Our open lift motors need air drawn through them. Design the impeller that turns with each motor's rotor.

Heights are from the rotor's top face, 110 mm in diameter, with four 25 mm air openings at 35 mm radius. On that face stand: a centre boss, 25 mm across; two blade posts, 20 mm across, at x ±42; two clamp posts, 10.8 mm across, at y ±21; and two bosses tapped M3 at y ±42, 1.5 mm high. All but the last pass through your part. The propeller blades sweep 12 mm above the face.

Half of the motors turn clockwise and half anticlockwise, at 1,450 rpm in hover and up to 2,500 unloaded. Dust and rain come with the air. We use 160,000 a year.

A plate over the rotor's face with vanes at its rim pulls air up through the four openings and throws it outward.

The 24 vanes are straight and radial, so one part serves both directions of rotation. They stand 5 mm high under a 2 mm plate, from 54 mm radius nearly to the rim. The disc is 146 mm across, which puts the vanes outside the rotor's edge, where they move fastest. Its total depth is 7 mm, clear of the blades.

It is moulded in PA6 with 30% glass. At 2,500 rpm the rim runs at 19 m/s and the hoop stress is about 0.5 MPa, so strength decides nothing. The vanes and two short screw bosses draw from one side, and the other side is flat.

The holes for the posts are 0.6 to 1 mm larger than the posts. The two M3 screws hold the disc.

The part in build123d (millimetres):

```python
"""Fan disc. Modelled from its flat outer face: the vanes throw the motor's cooling air outward."""

import math
from build123d import *

CLEAR = {3: 3.4, 4: 4.5, 5: 5.5, 6: 6.6, 8: 9}  # ISO 273, medium
WALL = 2
BELL_TOP = 115
DISC_D, DISC_TOP, DISC_SCREW_R, DISC_BOSS, VANES = 146, 122, 42, 1.5, 24
PIVOT_R = 42
CLAMP_SCREW_R = 21
SIDES = (1, -1)
FLIP = Rot(180, 0, 0)
CUT = Mode.SUBTRACT
FOOTED = (Align.CENTER, Align.CENTER, Align.MIN)


def tan(degrees):
    return math.tan(math.radians(degrees))


def level(z, down=False):
    """A sketch plane at height z; one that looks down is turned about x."""
    return Pos(0, 0, z) * FLIP if down else Pos(0, 0, z)


def rect(x0, x1, y0, y1):
    return [(x0, y0), (x1, y0), (x1, y1), (x0, y1)]


def anticlockwise(points):
    return points if sum(a[0] * b[1] - b[0] * a[1] for a, b in zip(points, points[1:] + points[:1])) > 0 else points[::-1]


def outline(points, r=0):
    with BuildSketch() as sketch:
        Polygon(*anticlockwise(points), align=None)
        if r:
            fillet(sketch.vertices(), r)
    return sketch.face()


def pad(face, height, at=Pos(), taper=0, both=False, mode=Mode.ADD):
    """An extrusion that narrows away from its sketch plane by the draft."""
    with BuildPart() as solid:
        extrude(face, height)
        if taper:
            draft(solid.faces().filter_by(Plane.XY, reverse=True), Plane.XY, taper)
        if both:
            mirror(about=Plane.XY)
    add(at * solid.part, mode=mode)


def posts(spots, d, height, at=Pos(), draft=0, mode=Mode.ADD):
    """Round bosses, or the holes of core pins, of diameter d at the sketch plane."""
    with Locations(*[at * Pos(*spot) for spot in spots]):
        if draft:
            Cone(d / 2, d / 2 - height * tan(draft), height, align=FOOTED, mode=mode)
        else:
            Cylinder(d / 2, height, align=FOOTED, mode=mode)


def post(d, height, at=Pos(), draft=0, mode=Mode.ADD):
    posts([(0, 0)], d, height, at, draft, mode)


PIVOTS = [(side * PIVOT_R, 0) for side in SIDES]
CLAMP_SCREWS = [(0, side * CLAMP_SCREW_R) for side in SIDES]
DISC_SCREWS = [(0, side * DISC_SCREW_R) for side in SIDES]

deep = DISC_TOP - BELL_TOP
with BuildPart() as disc:
    post(DISC_D, WALL, draft=2)
    with BuildPart(mode=Mode.PRIVATE) as vane:
        pad(outline(rect(54, DISC_D / 2 - 1.5, -0.7, 0.7)), deep - WALL, level(WALL), 1)
    with PolarLocations(0, VANES, start_angle=180 / VANES):
        add(vane.part)
    posts(DISC_SCREWS, 8, deep - WALL - DISC_BOSS, level(WALL), 1)
    for spots, d in ((PIVOTS, 20.6), (CLAMP_SCREWS, 11.4), ([(0, 0)], 26), (DISC_SCREWS, CLEAR[3])):
        posts(spots, d, deep, draft=-1, mode=CUT)

result = disc.part
```
